An aluminium piston runs at up to 500 mm/s in a greased steel tube of 25 mm bore and must never touch it. This part guides one end of the piston from a groove 22.4 mm in diameter and 7.8 mm wide, with lands of 24.4 mm on both sides that it has to pass when fitted. It carries a share of the piston's 1.5 N weight and of any sideways pull from the magnets, whose steel yokes are 24.2 mm across. Temperatures range from 0 to 60 °C, and 6,000 are used each year.

Acetal slides well on greased steel, and at 6,000 a year a small mould pays for so simple a band.

The outside is 24.9 mm at its larger end, 0.05 mm clear of the tube all round and 0.25 mm proud of the lands. The band is 7.5 mm wide, which leaves 0.3 mm of play in its groove.

A closed ring would have to stretch from 22.4 to 24.4 mm, about 9%, to pass the land. A 1.5 mm split lets it bend open instead, and gives the plastic somewhere to grow when warm.

Inside and outside both taper by 0.5° in the same direction. The part then leaves its mould freely, and the wall stays about 1.2 mm thick throughout. The narrower end is still about 24.8 mm across, wider than land and yokes.

The part in build123d (millimetres):

```python
"""Piston wear ring."""

import math
from build123d import *

BAND_SEAT_D = 22.4
BAND_D, BAND_W, BAND_GAP, DRAFT = 24.9, 7.5, 1.5, 0.5

taper = BAND_W * math.tan(math.radians(DRAFT))
with BuildPart() as band:
    with BuildSketch(Plane.XZ):
        Polygon((BAND_SEAT_D / 2 + taper, 0), (BAND_D / 2, 0), (BAND_D / 2 - taper, BAND_W), (BAND_SEAT_D / 2, BAND_W), align=None)
    revolve(axis=Axis.Z)
    # the split lets it open over the piston's land
    with BuildSketch():
        Rectangle(BAND_D, BAND_GAP, align=(Align.MIN, Align.CENTER))
    extrude(amount=BAND_W, taper=-DRAFT, mode=Mode.SUBTRACT)

result = band.part
```
